- A control box with its battery, about 17 kg, stands on a folded steel stand over a gearbox. Two of these parts, one near each end, keep the stand from swaying and carry it.
- Datum: the top of the gearbox's mounting bosses, which have M8 threads 176 mm apart across the machine.
- The stand's two cheeks are 264 mm apart inside. Its top plate's underside is 172 mm above the datum.
- About five cables cross each end's middle, 60 to 100 mm above the datum and within about 85 mm of the centre line. Nuts under the box must be reached from the ends.
- A plate for a 500 N actuator lies across both parts, near the datum.
- Engine vibration, rain and mud; 6 a year.

The stand is an open channel that would lean sideways under the box. A cross wall welded between its cheeks stops that. I cut it from 3 mm S235 and fold a foot at the bottom, so one piece both braces the cheeks and sits on the gearbox.

It is 264 mm wide, the full space between the cheeks, and 166 mm high, which leaves 6 mm under the top plate. The foot has two 9 mm holes, 21 mm from the heel, and gives the actuator's plate a flat seat.

The middle is cut away above a 45 mm sill. The opening is 176 mm wide there and 224 mm at the top, with 15 mm corner radii. Cables and a hand pass through it. 60 mm above the datum it reaches 91 mm to each side. With 160 mm at the sill it would reach only 84 mm there, so the outermost cable, at about 85 mm, could lie against the cut edge, and the engine's vibration would chafe it. Cables also sway, so the opening's edge is deburred and, after painting, gets a push-on rubber edge trim for 3 mm sheet before the cables are laid. The trim may stand 3 mm proud, which still leaves 88 mm. The two horns that remain run up the cheeks and taper from 44 to 20 mm, with most material near the foot, where the bending is greatest. Even 500 N sideways, three times the box's weight, would bend the four horns of both walls with only about 16 MPa at the sill.

The part in OpenSCAD (millimetres):

```openscad
// Stand wall. About the middle of its heel; its foot points to +y, and the cables pass between its horns.

$fn = 96;

BOX_W = 270;
STAND_T = 3;
WALL_Z = 2030;
WALL_TOP = 2196;
WALL_FOOT = 39;
// the opening clears the cables with a rubber trim on its edge, fitted after painting
WALL_OPEN = [176, 224];
WALL_SILL = 45;
WALL_BOLT = [88, 21];
CLEAR_8 = 9;

WALL_HALF = BOX_W / 2 - STAND_T;
WALL_H = WALL_TOP - WALL_Z;
WALL_R = 15;

eps = 0.01;

// A rectangle from the origin, rounded at the origin only.
module heel(size, radius) {
    hull() {
        translate([radius, radius]) circle(radius);
        translate([radius, 0]) square([size[0] - radius, size[1]]);
        translate([0, radius]) square([size[0], size[1] - radius]);
    }
}

// A bent strip seen on edge; the radius is that of the inside of the bend.
module bent_section(size, thickness, radius) {
    difference() {
        heel(size, radius + thickness);
        translate([thickness, thickness]) heel(size, radius);
    }
}

// The sides run on past the top of the wall, so that only the sill's corners are rounded in it.
module wall_opening() {
    over = 2 * WALL_R;
    slope = (WALL_OPEN[1] - WALL_OPEN[0]) / 2 / (WALL_H - WALL_SILL);
    top = WALL_OPEN[1] / 2 + over * slope;
    offset(r = WALL_R) offset(delta = -WALL_R)
        polygon([
            [-WALL_OPEN[0] / 2, WALL_SILL],
            [WALL_OPEN[0] / 2, WALL_SILL],
            [top, WALL_H + over],
            [-top, WALL_H + over]
        ]);
}

difference() {
    rotate([90, 0, 90])
        linear_extrude(2 * WALL_HALF, center = true)
            bent_section([WALL_FOOT, WALL_H], STAND_T, STAND_T);

    translate([0, STAND_T + eps, 0])
        rotate([90, 0, 0])
            linear_extrude(STAND_T + 2 * eps)
                wall_opening();

    for (s = [1, -1])
        translate([s * WALL_BOLT[0], WALL_BOLT[1], -eps])
            cylinder(d = CLEAR_8, h = STAND_T + 2 * eps);
}
```
